I need the post that ties the two tiers of a robot tool's frame together at one side. Two horizontal members, one above the other, have their centres 102 mm apart. On the outer face of each lies a joining plate, 54 mm across and 4 mm thick, and your post stands against both plates.

Each plate has a key 5.4 mm wide, 26 mm long and 1.5 mm high along the post, and M5 screws 20 mm above and below its member's centre. They go into our stock nuts, 16 long, 8.5 wide and 4 thick. The plates must stay movable along the post with hand tools, and other fittings may be added later on any side. The load is 100 N along the post, indoors beside a moulding machine. We need 48 a year.

Plates that move along the post, and fittings on any side, call for a slot the full length of every face. An extruded 25 mm section in 6063-T6 gives that, and leaves only a square saw cut and anodising.

The slot's mouth is 5.6 mm, so the 5.4 mm key enters with 0.2 mm of play. Its lip is 1.8 mm thick, deeper than the key. Behind it the cavity is 10.5 mm wide, room for the 8.5 mm nut, which bears on 1.45 mm of lip at each side.

The plates reach over 102 + 54 = 156 mm. At 160 mm the post supports them fully. The outer nuts end 28 mm beyond the members' centres, and the post goes on to 29 mm.

The 8 mm square core, less its 4.2 mm hole, has 50 mm² of metal. Even alone it would see only 2 MPa from 100 N.

The model, in CadQuery:

```python
"""Side upright."""

import cadquery as cq

P, P_CORNER = 25, 1.0
SLOT, LIP = 5.6, 1.8
CAVITY, CAVITY_WALL, CAVITY_FLOOR, CAVITY_DEPTH = 10.5, 6.1, 5.7, 8.5
CORE_HOLE, CORNER_HOLE, CORNER_INSET = 4.2, 4.4, 3.6
TIER = 160


def profile_outline():
    """Corners (x, y) of the profile's section with a T-slot in each face."""
    slot = [(SLOT, 0), (SLOT, LIP), (CAVITY, LIP), (CAVITY, CAVITY_WALL), (CAVITY_FLOOR, CAVITY_DEPTH)]
    slot = [(-w / 2, deep) for w, deep in slot] + [(w / 2, deep) for w, deep in slot[::-1]]
    face = [(-P / 2, -P / 2)] + [(x, deep - P / 2) for x, deep in slot]
    corners = []
    for cos, sin in [(1, 0), (0, 1), (-1, 0), (0, -1)]:
        corners += [(x * cos - y * sin, x * sin + y * cos) for x, y in face]
    return corners


def profile(length):
    hole_spacing = P - 2 * CORNER_INSET
    return (
        cq.Workplane("XY", origin=(0, 0, -length / 2))
        .polyline(profile_outline()).close()
        .pushPoints([(0, 0)]).circle(CORE_HOLE / 2)
        .rarray(hole_spacing, hole_spacing, 2, 2).circle(CORNER_HOLE / 2)
        .extrude(length)
        .edges("|Z")
        .edges(">(1,1,0) or <(1,1,0) or >(1,-1,0) or <(1,-1,0)")
        .fillet(P_CORNER)
    )


result = profile(TIER)
```
